Datum: the waist axis on a robot's flat turntable top; x forward, y left.

- Seals the foot of a plastic cable cover to the turntable against dust and splashes, IP54.
- The cover's foot is a U: a half circle of R53 about the datum, with straight sides at x = ±53 running to y = -55.1, where it is open. Its wall is 2.5 mm thick.
- Four collars of 5.4 mm diameter under the cover, at (±45, -16) and (±45, -41), stand on the turntable and hold the gap at 1.0 mm. M3 screws pass through them.
- The turntable has an 86 mm hole about the datum, from which moving cables rise.
- At the open side, another foam strip presses on this seal's two ends.
- Static joint; 1,200 pieces a year.

Since the collars fix the gap at 1.0 mm, I only have to choose the free thickness. Closed-cell foam of 1.5 mm is squeezed by a third, with little load on a thin plastic rim.

The strip follows the cover's outer line at R53 and is 6 mm wide. The 2.5 mm wall therefore still bears on foam if the cover sits slightly off, and the inner edge at R47 keeps clear of the 86 mm hole along the arc.

At each screw the strip widens to a 13 mm round pad with a 5.6 mm hole. That gives 0.1 mm round the collar and leaves 3.7 mm of foam about it. The two pads at y = -16 reach 1.7 mm over the hole's edge, but their collars stand on metal. The pads also locate the gasket while the cover goes on.

Both legs are cut square at y = -55.1, flush with the cover's open edge, so the second strip can press on their ends. The piece is flat and is die-cut from sheet.

CAD program (CadQuery, mm):

```python
"""Dome gasket. Lies on the turntable, under the dome's rim and round its collars."""

import cadquery as cq

CLEAR = {2.5: 2.9, 3: 3.4, 4: 4.5, 5: 5.5, 6: 6.6, 12: 13.5}
SEAL_FREE = 1.5


def pairs(*points):
    """Each point and its mirror image across the first axis' zero."""
    return [(s * a, b) for a, b in points for s in ((1, -1) if a else (1,))]


CHEEK_Y = 57
DOME_R = 53
DOME_GAP = 1.9
DOME_SCREWS = pairs((45, -16), (45, -41))

depth = CHEEK_Y - DOME_GAP
inner = DOME_R - 6
seal = (
    cq.Workplane("XY")
    .moveTo(-DOME_R, -depth)
    .lineTo(-DOME_R, 0)
    .threePointArc((0, DOME_R), (DOME_R, 0))
    .lineTo(DOME_R, -depth)
    .lineTo(inner, -depth)
    .lineTo(inner, 0)
    .threePointArc((0, inner), (-inner, 0))
    .lineTo(-inner, -depth)
    .close()
    .extrude(SEAL_FREE)
)
collars = cq.Workplane("XY").pushPoints(DOME_SCREWS).circle(6.5).extrude(SEAL_FREE)
holes = cq.Workplane("XY").pushPoints(DOME_SCREWS).circle(CLEAR[3] / 2 + 1.1).extrude(SEAL_FREE)

result = seal.union(collars).cut(holes)
```
